The pod's seam needs a backing piece at its front. The drone's pod is a thin shell in two halves that meet on the middle plane, and this piece joins their top edges ahead of the rotor mast. It stays with the left half when the right half comes off.

Datum: mast axis, X forward, Z up from the deck's underside. The skin is 1.2 mm thick. Its outer top line passes through X/Z 58/230, 78/212, 97/192, 122/185, 192/163, 225/150, 260/130 and 285/110; take the full surface from the shell file. The right half has 3.4 mm holes at X 125 and 240, 7 mm from the seam, for 2.9 × 9.5 mm tapping screws. Stay behind X 292, to clear a window, and below Z 228.

Air loads are about 20 N. Outdoor use, −20 to 35 °C. We need 80 a year.

The strip has to follow a doubly curved skin, and 80 a year will not pay for a mould. I print it in PA12 powder, which needs no supports under the curve and stays tough in the cold.

It is 24 mm wide, so 12 mm lies under each half: one side for the bond to the left half, the other for the screws. Its outer face sits 0.1 mm inside the skin to leave room for adhesive. It runs from the neck, at Z 224, to X 288.

A 1.6 mm strip is too thin to hold a tapping screw. Two 7 mm bosses therefore stand inward, square to the skin at each hole, with 2.3 mm pilot holes right through. They reach 10.5 mm below the outer skin, so the 9.5 mm screw ends inside the boss.

The part in build123d (millimetres):

```python
"""Nose strip."""

import math
from functools import cache
from build123d import *

GLUE = 0.1
POD = [(-335, 43, 40, 60, 88), (-284, 52, 10, 60, 121), (-216, 65, -20, 60, 154), (-148, 77, -45, 60, 179), (-70, 86, -59, 60, 193),
       (0, 89, -62, 60, 196), (60, 88, -62, 58, 193), (122, 85, -62, 54, 185), (192, 76, -59, 48, 163), (225, 67, -53, 44, 145),
       (259, 56, -43, 40, 121), (292, 41, -24, 37, 93), (316, 25, 0, 35, 66), (328, 11, 21, 35, 48), (331, 3, 31, 35, 39)]
BROW = [(150, 20, 120, 145, 170), (190, 30, 100, 132, 161), (225, 34, 80, 115, 150), (260, 32, 60, 94, 130), (285, 27, 45, 76, 110), (303, 21.5, 40, 65, 93)]
NECK = [(140, 126, 70), (168, 116, 69), (192, 97, 65), (212, 78, 60), (230, 58, 54)]      # Z, half length, half width
POD_WALL, POD_GAP, POD_FULL, POD_DRAFT = 1.2, 0.2, 2.4, 8      # fullness: 2 is an ellipse
SEAM_DRAFT = 0.05                                # the skin's slope where the halves meet
STRIP_W, STRIP_T, STRIP_Z, STRIP_SCREW_Y = 24, 1.6, (80, 224), 7      # strips under the top seam join the halves
STRIP_SPAN, STRIP_SCREWS = {"nose": (50, 288), "tail": (-326, -50)}, {"nose": (125, 240), "tail": (-125, -270)}
POD_POSTS = {"nose": (182, 29, 73), "tail": (-216, 119, 49)}      # X, Z, and Y of the seat
DUCT = [(-172, 58, 138), (-82, 52, 160), (-80, 69, 126)]          # corners of the sunk air outlet's floor
DUCT_SPLAY = 32
UP = (Align.CENTER, Align.CENTER, Align.MIN)
DOWN = (Align.CENTER, Align.CENTER, Align.MAX)
OUTWARD = (Align.MIN, Align.CENTER, Align.MIN)
Z = Vector(0, 0, 1)


def polar(r, angle):
    return r * math.cos(math.radians(angle)), r * math.sin(math.radians(angle))


def facing(at, normal):
    """A place whose Z is the outward normal of a face."""
    return Plane(at, z_dir=normal).location


def spun(profile):
    """The solid that a profile of (radius, z) sweeps about Z."""
    return Solid.revolve(Face(Wire.make_polygon([(r, 0, z) for r, z in profile])), 360, Axis.Z)


def bore(d, depth, lead=0.0):
    """Cuts a flat-bottomed hole into the face at each present location."""
    mouth = [(d / 2 + lead, 0), (d / 2, -lead)] if lead else [(d / 2, 0)]
    add(spun([(0, 0), *mouth, (d / 2, -depth), (0, -depth)]), mode=Mode.SUBTRACT)


def smooth_rows(rows, count):
    """Rows at even steps, on curves that pass through the given ones and never overshoot them."""
    steps = [math.hypot(b[0] - a[0], max(abs(v - u) for u, v in zip(a[1:], b[1:]))) for a, b in zip(rows, rows[1:])]
    rates = [[(v - u) / h for u, v in zip(a, b)] for a, b, h in zip(rows, rows[1:], steps)]
    slopes = [rates[0], *([2 * p * q / (p + q) if p * q > 0 else 0 for p, q in zip(a, b)] for a, b in zip(rates, rates[1:])), rates[-1]]
    out = []
    for i in range(count):
        s, k = i * sum(steps) / (count - 1), 0
        while k < len(steps) - 1 and s > steps[k]:
            s, k = s - steps[k], k + 1
        t, h = s / steps[k], steps[k]
        out.append([(1 + 2 * t) * (1 - t) ** 2 * a + t * (1 - t) ** 2 * h * p + t * t * (3 - 2 * t) * b + t * t * (t - 1) * h * q
                    for a, b, p, q in zip(rows[k], rows[k + 1], slopes[k], slopes[k + 1])])
    return out


def pod_loft(rows, count, inset, skirt):
    """The +Y half of a streamlined body, inset from its skin and open at the tail; it runs on past the middle plane by skirt."""
    rows, grid = smooth_rows(rows, count), []
    for x, half, bottom, widest, top in rows:
        turns = [math.radians(a) for a in range(-90, 91, 15)]
        reach = [(abs(math.cos(t)) ** POD_FULL + abs(math.sin(t)) ** POD_FULL) ** (-1 / POD_FULL) for t in turns]
        grid.append([Vector(x, half * r * math.cos(t), widest + (top - widest if t > 0 else widest - bottom) * r * math.sin(t)) for t, r in zip(turns, reach)])
    sections = []
    for i, row in enumerate(grid):
        before, after, points = grid[max(i - 1, 0)], grid[min(i + 1, count - 1)], []
        for k, p in enumerate(row):
            across = row[k + 1] - row[k - 1] if 0 < k < len(row) - 1 else Vector(0, 1 if k == 0 else -1, 0)
            normal = (after[k] - before[k]).cross(across).normalized() * -1
            along = after[k] - before[k]
            points.append(p - normal * inset - along * (inset * (1 - normal.X) / along.X))
        ends = [Vector(p.X, -skirt, p.Z + s * SEAM_DRAFT * skirt) for p, s in ((points[0], -1), (points[-1], 1))]
        arc = Edge.make_spline(points, [Vector(0, 1, SEAM_DRAFT), Vector(0, -1, SEAM_DRAFT)], parameters=[k * rows[i][1] / 3 for k in range(len(points))], scale=False)
        sections.append(Wire([arc, Edge.make_line(points[-1], ends[1]), Edge.make_line(ends[1], ends[0]), Edge.make_line(ends[0], points[0])]))
    return Solid.make_loft(sections)


@cache
def pod_body(inset, skirt):
    """Half the pod as one solid: body, brow and neck, less the air outlet and the screws' dimples."""
    brow_end = Plane((BROW[-1][0] - 1.5, 0, 0), z_dir=(*polar(1, POD_DRAFT), 0)).offset(-inset)
    floor = Face(Wire.make_polygon(DUCT))
    floor = floor if floor.normal_at().Y > 0 else -floor
    wall = inset * math.tan(math.radians(45 - DUCT_SPLAY / 2))
    rims = [floor.outer_wire().offset_2d(out, Kind.INTERSECTION) if out else floor.outer_wire() for out in (wall, wall + 20 * math.tan(math.radians(DUCT_SPLAY)))]
    duct = Solid.make_loft([rim.translate(floor.normal_at() * (up - inset)) for rim, up in zip(rims, (0, 20))], ruled=True)
    with BuildPart() as pod:
        add(pod_loft(BROW, 8, inset, skirt + 1))
        split(bisect_by=brow_end, keep=Keep.BOTTOM)
        add(pod_loft(POD, 30, inset, skirt + 2))
        for z, long, wide in NECK:
            with BuildSketch(Plane.XY.offset(z + inset * (z == NECK[-1][0])).rotated((0, 0, -90))):
                Ellipse(wide - inset * (1 + 0.4 * (z == NECK[-1][0])), long - inset * (1.4 + 1.2 * (z == NECK[-1][0])))
        loft()
        add(duct, mode=Mode.SUBTRACT)
        for x, z, y in POD_POSTS.values():
            with Locations(Plane((x, y + POD_WALL - inset, z), z_dir=(0, 1, 0))):
                Cone(7 + 0.6 * inset, 21 + 0.6 * inset, 25, align=UP, mode=Mode.SUBTRACT)
        with Locations((0, -skirt, 50)):
            Box(800, 200, 500, align=(Align.CENTER, Align.MAX, Align.CENTER), mode=Mode.SUBTRACT)
    return pod.part


@cache
def seam_screws(which):
    """Places on the right half's skin, with Z outward."""
    hits = [max(pod_body(0, -POD_GAP).find_intersection_points(Axis((x, STRIP_SCREW_Y, 0), Z)), key=lambda hit: hit[0].Z) for x in STRIP_SCREWS[which]]
    return [facing((p.X, -p.Y, p.Z), (n.X, -n.Y, n.Z)) for p, n in hits]


def seam_strip(which):
    """Bonded into the left half; the right half is screwed to it"""
    (start, end), (low, top) = STRIP_SPAN[which], STRIP_Z
    with BuildPart() as strip:
        add(pod_body(POD_WALL + GLUE, 0))
        with Locations((start, 0, low)):
            Box(end - start, STRIP_W, top - low, align=OUTWARD, mode=Mode.INTERSECT)
        add(pod_body(POD_WALL + GLUE + STRIP_T, 3), mode=Mode.SUBTRACT)
        mirror(about=Plane.XZ)
        with Locations(*seam_screws(which)):
            with Locations((0, 0, -POD_WALL - STRIP_T / 2)):
                Cylinder(3.5, 8.5, align=DOWN)
            bore(2.3, 12)
    return strip.part


@cache
def make_nose_strip():
    return seam_strip("nose")


result = make_nose_strip()
```
